- Top of the yoke of a small trailing wheel that measures distance under a tractor; it also limits how far the yoke swings.
- Datum: the upright swivel axis, on the disc's upper face.
- Above it is a bought swivel table, 150 mm across, with four M8 threads on a 120 mm circle at 45°.
- A hollow pin with a 16.05 mm spigot is pressed in on the axis. It centres the yoke and carries a lead and an encoder pulley.
- A 19 mm upright fin is welded underneath and carries the wheel.
- A fixed lug, 9.5 mm wide, hangs from the frame behind the axis, from 80 to 110 mm out. It reaches 7 mm below the datum, and its lower corners are rounded by 2 mm.
- The yoke must swing at least 160° each way from straight ahead, but never a full turn, or the lead twists off.
- The wheel presses with about 50 N at most. 40 a year.

The disc takes the table's diameter of 150 mm, so its rim passes the lug with 5 mm to spare. Only a tab on the front reaches out, to 102 mm, and meets the lug's inner corner over a height of 5 mm, above the rounding.

The tab's width sets the swing. At 24 mm it touches the lug 12° short of half a turn, so the yoke swings 168° each way. The wheel can trail in reverse too, and the lead never makes a full turn.

Forces are small, but the pin needs a firm seat. S235 plate of 9.53 mm gives it that length, and enough depth to meet the lug. Welding the fin pulls the disc, so the 16 mm bore is reamed afterwards and comes out round and to size. The reamer follows the bore where the weld has left it, but the screws have 0.5 mm of play all round, so the pin can still centre the yoke. A 0.5 mm chamfer on top leads the pin in. Four 9 mm holes take the M8 screws. The outline is laser cut, and paint is kept out of the bore.

The model, in CadQuery:

```python
"""Yoke disc. z = 0 is its lower face; the datum, its upper face, is at z = PLATE. The front is toward -y."""

from math import cos, radians, sin
import cadquery as cq


def polar(r, angle):
    return r * cos(radians(angle)), r * sin(radians(angle))


def circle_of(d, count, start=0, u=0, v=0):
    """Points on a bolt circle."""
    return [(u + a, v + b) for a, b in (polar(d / 2, start + 360 * k / count) for k in range(count))]


PLATE = 9.53
CLEAR = {3: 3.4, 4: 4.5, 5: 5.5, 6: 6.6, 8: 9, 10: 11, 12: 13.5, 16: 17.5}  # ISO 273 clearance holes
LEAD_IN = 0.5
CASTER_D = 150
YOKE_HOLES = circle_of(120, 4, 45)
YOKE_TAB = (24, 102)
SWIVEL_SPIGOT = 16

tab = (
    cq.Workplane("XY")
    .center(0, -YOKE_TAB[1] / 2)
    .rect(*YOKE_TAB)
    .extrude(PLATE)
    .edges("|Z")
    .fillet(3)
)

result = (
    cq.Workplane("XY")
    .circle(CASTER_D / 2)
    .extrude(PLATE)
    .union(tab)
    .faces(">Z")
    .workplane(origin=(0, 0, PLATE))
    .pushPoints(YOKE_HOLES)
    .hole(CLEAR[8])
    .faces(">Z")
    .workplane(origin=(0, 0, PLATE))
    .cskHole(SWIVEL_SPIGOT, SWIVEL_SPIGOT + 2 * LEAD_IN, 90)
)
```
